This frame carries everything on a 40 g floating quadcopter. Datum: craft centre, z = 0 at the hull's underside, front towards -y.

- Four motors at x, y = ±23, seated at z = 4.8: three M1.4 screws from below on a 6.6 mm circle, access to the shaft's end.
- Propellers of 17.3 mm tip radius, blades at z = 10.8 to 13, to be ducted.
- Hull, pushed on from below: bores of 18.8 mm radius round each motor axis, ledge at z = 16.8, openings of 22 mm radius above it. The bores' edges at the ledge are chamfered 1.8 mm; the hull's middle is open, 65 mm square.
- Circuit board on four dampers (bore 2.4, height 3.5) from z = 17.6, on the axes 18.0 from centre; 1.2 x 4 screws enter from above. Under the board, four motor sockets of 3.2 x 5.5, on the diagonals 8.8 from centre, hang down to z = 14.4 and their plugs to 12.9.
- Cell 16 x 44 x 5.8, front end at y = -28, top at z = 9, inserted from below and held by a band of 1.5 mm cord.
- A 10.6 x 8.5 service plug passes up the middle.
- Landing: 1.7 N down at each motor. Always wet.
- 2,000 a year.

So many fixed places in so little mass call for one moulding. Polypropylene is light, tough and unharmed by water, and everything is shaped for one straight pull.

The ducts are 0.8 mm thick. Their bore widens from 18.2 to 18.3 mm radius as draft, which leaves 0.9 mm at the blade tips. Outside they measure 19.0 to 19.1 mm, so the hull grips them, and a lip of 21.6 mm radius stops on its ledge. Their lower edge lies at z = 10.7, below the blades, all the way round. Arches between front and rear ducts, up to z = 14, would save about 0.2 g, but leave about a sixth of each propeller's rim without a duct.

Three struts hold each 1.2 mm motor seat. They are 1.1 mm wide and about 1.45 mm deep; 1.7 N bends them to about 10 MPa, against a yield near 30. Gussets spread their heads into the duct wall. A 3 mm hole in the seat reaches the shaft.

Two cheeks guide the cell with 0.5 mm of play a side, and flat seats at z = 9 take its top. The band hooks over a nosed horn on each cheek. The front stop leaves 0.3 mm. Posts have 0.95 mm pilots, in which the screws form their own thread.

CAD program (CadQuery, mm):

```python
"""Frame."""

import math
import cadquery as cq

MOTOR_XY = 23
WELL_HALF = 32.5  # half the width of the hull's open middle
WALL = 0.8
BORE_R = 18.2
DUCT_DRAFT = 0.1
DUCT_Z = 10.7  # lower edge, below the blades all the way round
THROAT_Z = 15.2
LIP_Z = 17.6
LIP_R = 21.6
BELL_R = LIP_Z - THROAT_Z
MOUTH_R = BORE_R + DUCT_DRAFT + BELL_R
SHOULDER_Z = LIP_Z - WALL
SEAT_Z, SEAT_THICK, SEAT_R, SEAT_HOLE = 4.8, 1.2, 4.8, 3
MOTOR_PCD = 6.6
MOTOR_SCREW_HOLE = 1.6
STRUT_WIDTH, STRUT_DEPTH, STRUT_TOP_Z = 1.1, 1.3, 11
STRUT_HEAD = 5  # width of the gusset that spreads a strut's load into the duct wall
DECK_CUT_Z, DECK_CUT_HALF, DECK_CUT_FLARE = 14.6, 13.7, 2.2  # room for the parts under the floating board
POST_PITCH = 25.5  # whoop board pattern, turned 45 degrees
POST_R = POST_PITCH / math.sqrt(2)
POST_D, POST_PILOT, POST_HEIGHT, POST_LEAD, POST_DRAFT = 2.4, 0.95, 3.5, 1.3, 0.04
WEB_END = 21
BAY_THICK, BAY_DRAFT = 0.9, 0.1
BEAM_Y = 11.2  # a micro-USB plug's body of 10.6 x 8.5 passes between the beams and the cheeks
LEDGE_HALF, LEDGE_END = 6, 13.2  # the seats, at the beams' feet
CHEEK_X, CHEEK_Z, CHEEK_HALF, CHEEK_LEAD = 9, 5.2, 3, (0.5, 1.2)  # 0.5 of play a side, and a lead-in of 1.2
WING_LENGTH, WING_ANGLE = 5.9, 32  # the wings tie a cheek to two ducts
HORN_Z, HORN_WIDTH, HORN_LENGTH, NOSE = 7.2, 2, 2.9, 0.8  # the band is rolled off over the nose with a fingertip
STOP_Y, STOP_Z, STOP_HALF, STOP_LEAD = -28.3, 3.4, 5, 1.2  # a flat stop across the cell's front end; the rear is open for a longer pack
KEEL_END = -31.5  # the keel carries the front post and backs the stop
DAMPER_D = 4.2
CANOPY_Z = LIP_Z + POST_HEIGHT
CELL_WIDTH = 16
CELL_TOP = 9
ROTORS = [("rear left", 1, 1, 225, 1), ("rear right", -1, 1, 315, -1), ("front right", -1, -1, 45, 1), ("front left", 1, -1, 135, -1)]


def turned(part, angle):
    return part.rotate((0, 0, 0), (0, 0, 1), angle)


def pair(part):
    return part.union(turned(part, 180))


def post_cones(z, bottom_r, top_r, height):
    cone = cq.Solid.makeCone(bottom_r, top_r, height)
    return (
        cq.Workplane("XY", origin=(0, 0, z))
        .polarArray(POST_R, 0, 360, 4)
        .eachpoint(lambda place: cone.moved(place), True)
    )


def frame_deck_cut():
    return (
        cq.Workplane("XY", origin=(0, 0, DECK_CUT_Z))
        .rect(2 * DECK_CUT_HALF, 2 * DECK_CUT_HALF)
        .workplane(offset=LIP_Z - DECK_CUT_Z)
        .rect(2 * (DECK_CUT_HALF + DECK_CUT_FLARE), 2 * (DECK_CUT_HALF + DECK_CUT_FLARE))
        .loft()
    )


def frame_horn_window():
    """The room above a horn."""
    root = CHEEK_X + BAY_THICK / 2
    return (
        cq.Workplane("XY", origin=(root, 0, HORN_Z))
        .rect(HORN_LENGTH + BAY_DRAFT, HORN_WIDTH + 2 * BAY_DRAFT, centered=(False, True))
        .workplane(offset=DECK_CUT_Z - HORN_Z)
        .moveTo(-BAY_DRAFT, 0)
        .rect(HORN_LENGTH + 6 * BAY_DRAFT, HORN_WIDTH + 10 * BAY_DRAFT, centered=(False, True))
        .loft()
    )


def frame_ledge_window():
    """The room above a seat."""
    root = BEAM_Y + BAY_THICK / 2
    foot = CELL_TOP + WALL
    return (
        cq.Workplane("XY", origin=(0, root, foot))
        .rect(2 * (LEDGE_HALF + BAY_DRAFT), LEDGE_END - root + BAY_DRAFT, centered=(True, False))
        .workplane(offset=DECK_CUT_Z - foot)
        .moveTo(0, -BAY_DRAFT)
        .rect(2 * (LEDGE_HALF + 4 * BAY_DRAFT), LEDGE_END - root + 5 * BAY_DRAFT, centered=(True, False))
        .loft()
    )


def frame_gusset():
    """The duct wall, carried down round a strut's head."""
    foot = STRUT_TOP_Z - STRUT_DEPTH
    spread = (
        cq.Workplane("YZ")
        .polyline([(-WALL, foot), (WALL, foot), (STRUT_HEAD / 2, DUCT_Z), (-STRUT_HEAD / 2, DUCT_Z)])
        .close()
        .extrude(LIP_R)
    )
    return (
        cq.Workplane("XY", origin=(0, 0, foot))
        .circle(BORE_R + WALL)
        .circle(BORE_R)
        .extrude(DUCT_Z - foot)
        .intersect(spread)
    )


def frame_duct():
    throat, gusset = BORE_R + DUCT_DRAFT, frame_gusset()
    outer, inner = (BELL_R - WALL) * math.sqrt(0.5), BELL_R * math.sqrt(0.5)
    duct = (
        cq.Workplane("XZ")
        .moveTo(throat, THROAT_Z)
        .lineTo(BORE_R, DUCT_Z)
        .lineTo(BORE_R + WALL, DUCT_Z)
        .lineTo(throat + WALL, THROAT_Z)
        .threePointArc((MOUTH_R - outer, THROAT_Z + outer), (MOUTH_R, SHOULDER_Z))
        .lineTo(LIP_R, SHOULDER_Z)
        .lineTo(LIP_R, LIP_Z)
        .lineTo(MOUTH_R, LIP_Z)
        .threePointArc((MOUTH_R - inner, THROAT_Z + inner), (throat, THROAT_Z))
        .close()
        .revolve(360, (0, 0, 0), (0, 1, 0))
    )
    foot, head = SEAT_R - WALL, BORE_R + WALL - DUCT_DRAFT
    strut = (
        cq.Workplane("XZ")
        .polyline([(foot, SEAT_Z - SEAT_THICK), (SEAT_R + WALL, SEAT_Z - SEAT_THICK), (head, STRUT_TOP_Z - STRUT_DEPTH), (head, STRUT_TOP_Z),
                   (BORE_R, STRUT_TOP_Z), (SEAT_R, SEAT_Z), (foot, SEAT_Z)])
        .close()
        .extrude(STRUT_WIDTH / 2, both=True)
    )
    for k in range(3):
        duct = duct.union(turned(strut, 120 * k)).union(turned(gusset, 120 * k))
    seat = (
        cq.Workplane("XY", origin=(0, 0, SEAT_Z))
        .circle(SEAT_R)
        .circle(SEAT_HOLE / 2)
        .polarArray(MOTOR_PCD / 2, 60, 360, 3)
        .circle(MOTOR_SCREW_HOLE / 2)
        .extrude(-SEAT_THICK)
    )
    return duct.union(seat)


def frame_cheek():
    """One side of the battery bay: a flat cheek between two slanting wings."""
    angle, inner = math.radians(WING_ANGLE), CHEEK_X - BAY_THICK / 2
    end_x, end_y = CHEEK_X + WING_LENGTH * math.sin(angle), CHEEK_HALF + WING_LENGTH * math.cos(angle)
    sections = []
    for z, half in ((CHEEK_Z, BAY_THICK / 2), (DECK_CUT_Z, BAY_THICK / 2 + BAY_DRAFT)):
        knee, across, along = half * math.tan(angle / 2), half * math.cos(angle), half * math.sin(angle)
        side = [(CHEEK_X + half, CHEEK_HALF - knee), (end_x + across, end_y - along), (end_x - across, end_y + along), (CHEEK_X - half, CHEEK_HALF + knee)]
        outline = side + [(x, -y) for x, y in side[::-1]]
        sections.append(cq.Wire.makePolygon([cq.Vector(x, y, z) for x, y in outline], close=True))
    side = [(CHEEK_HALF - 1, CHEEK_Z), (end_y - 1, DUCT_Z + WALL), (end_y + 1, DUCT_Z + WALL), (end_y + 1, LIP_Z)]
    profile = (
        cq.Workplane("YZ")
        .polyline(side + [(-y, z) for y, z in side[::-1]])
        .close()
        .extrude(CELL_WIDTH)
    )
    lead = (
        cq.Workplane("XZ")
        .polyline([(inner + CHEEK_LEAD[0], CHEEK_Z), (inner - CHEEK_LEAD[0], CHEEK_Z + 2 * CHEEK_LEAD[1]), (inner - CHEEK_LEAD[0], CHEEK_Z)])
        .close()
        .extrude(BEAM_Y, both=True)
    )
    return cq.Workplane(obj=cq.Solid.makeLoft(sections)).intersect(profile).cut(lead)


def frame_horn():
    root = CHEEK_X + BAY_THICK / 2
    tip = root + HORN_LENGTH
    return (
        cq.Workplane("XZ")
        .polyline([(root - BAY_DRAFT, CHEEK_Z), (tip, HORN_Z - NOSE), (tip, HORN_Z + NOSE), (tip - NOSE, HORN_Z + NOSE),
                   (tip - 1.5 * NOSE, HORN_Z), (root - BAY_DRAFT, HORN_Z)])
        .close()
        .extrude(HORN_WIDTH / 2, both=True)
    )


def frame_beam():
    """A beam from duct to duct, with a flat seat for the cell at its foot."""
    half = BAY_THICK / 2
    reach = MOTOR_XY - math.sqrt((BORE_R + WALL / 2) ** 2 - (MOTOR_XY - BEAM_Y) ** 2)
    ledge = cq.Workplane("XY", origin=(0, BEAM_Y, CELL_TOP)).box(2 * LEDGE_HALF, LEDGE_END - BEAM_Y, WALL, centered=(True, False, False))
    return (
        cq.Workplane("YZ")
        .polyline([(BEAM_Y - half, CELL_TOP), (BEAM_Y + half, CELL_TOP), (BEAM_Y + half + BAY_DRAFT, DECK_CUT_Z), (BEAM_Y - half - BAY_DRAFT, DECK_CUT_Z)])
        .close()
        .extrude(reach, both=True)
        .union(ledge)
    )


def frame_stop():
    """A wall between the front ducts, carried down across the cell's end."""
    middle, top = BORE_R + DUCT_DRAFT + WALL / 2, LIP_Z - WALL / 2
    bend = (BELL_R - WALL / 2) * math.sqrt(0.5)
    bore = (
        cq.Workplane("XZ")
        .moveTo(middle, THROAT_Z)
        .threePointArc((MOUTH_R - bend, THROAT_Z + bend), (MOUTH_R, top))
        .lineTo(MOUTH_R, LIP_Z)
        .lineTo(0, LIP_Z)
        .lineTo(0, 0)
        .lineTo(middle - 2 * DUCT_DRAFT, 0)
        .close()
        .revolve(360, (0, 0, 0), (0, 1, 0))
    )
    back = STOP_Y - BAY_THICK
    head = STOP_HALF + BAY_DRAFT * 2
    foot = head - 2 * top / math.tan(math.radians(89.3))
    sides = (
        cq.Workplane("XZ")
        .polyline([(-foot, 0), (foot, 0), (head, 2 * top), (-head, 2 * top)])
        .close()
        .extrude(WELL_HALF)
    )
    return (
        cq.Workplane("YZ")
        .polyline([(STOP_Y - BAY_THICK / 2, STOP_Z), (STOP_Y, STOP_Z + STOP_LEAD), (STOP_Y + 1.5 * BAY_DRAFT, top), (back - 1.5 * BAY_DRAFT, top), (back, STOP_Z)])
        .close()
        .extrude(STOP_HALF + WALL, both=True)
        .intersect(sides)
        .cut(bore.translate((MOTOR_XY, -MOTOR_XY, 0)))
        .cut(bore.translate((-MOTOR_XY, -MOTOR_XY, 0)))
    )


def frame_keel():
    """A rib between the front ducts, clear of the cell: it carries a post, and turns down behind the stop."""
    behind = STOP_Y - BAY_THICK / 2
    half = WALL / 2
    sides = (
        cq.Workplane("XZ")
        .polyline([(-half, STOP_Z), (half, STOP_Z), (half + 1.5 * BAY_DRAFT, SHOULDER_Z), (-half - 1.5 * BAY_DRAFT, SHOULDER_Z)])
        .close()
        .extrude(WELL_HALF, both=True)
    )
    return (
        cq.Workplane("YZ")
        .polyline([(-LEDGE_END - 1, DUCT_Z), (behind, DUCT_Z), (behind, STOP_Z + STOP_LEAD), (behind - BAY_THICK, STOP_Z + STOP_LEAD), (KEEL_END, DUCT_Z),
                   (KEEL_END - BAY_DRAFT, DECK_CUT_Z), (-WEB_END, DECK_CUT_Z), (-WEB_END, SHOULDER_Z), (-LEDGE_END - 1 + BAY_DRAFT, SHOULDER_Z)])
        .close()
        .extrude(BAY_THICK, both=True)
        .intersect(sides)
    )


duct = frame_duct()
mouths = (
    cq.Workplane("XY", origin=(0, 0, SHOULDER_Z))
    .rarray(2 * MOTOR_XY, 2 * MOTOR_XY, 2, 2)
    .circle((MOUTH_R + LIP_R) / 2)
    .extrude(WALL)
)
frame = (
    cq.Workplane("XY", origin=(0, 0, SHOULDER_Z))
    .polarArray((DECK_CUT_HALF + WEB_END) / 2, 0, 360, 4)
    .rect(WEB_END - DECK_CUT_HALF, 2 * DAMPER_D)
    .extrude(WALL)
    .cut(mouths)
)
for _, sx, sy, turn, _ in ROTORS:
    frame = frame.union(turned(duct, turn).translate((sx * MOTOR_XY, sy * MOTOR_XY, 0)))

frame = (
    frame.union(frame_stop())
    .union(frame_keel())
    .cut(frame_deck_cut())
    .union(pair(frame_cheek()))
    .union(pair(frame_beam()))
    .cut(pair(frame_horn_window()))
    .cut(pair(frame_ledge_window()))
    .union(pair(frame_horn()))
    .union(post_cones(LIP_Z, POST_D / 2, POST_D / 2 - POST_DRAFT, POST_HEIGHT))
    .cut(post_cones(SHOULDER_Z, (POST_PILOT - POST_DRAFT) / 2, (POST_PILOT + POST_DRAFT) / 2, POST_HEIGHT + WALL))
    .cut(post_cones(CANOPY_Z - (POST_LEAD - POST_PILOT), POST_PILOT / 2, POST_LEAD / 2, POST_LEAD - POST_PILOT))
)

result = frame
```
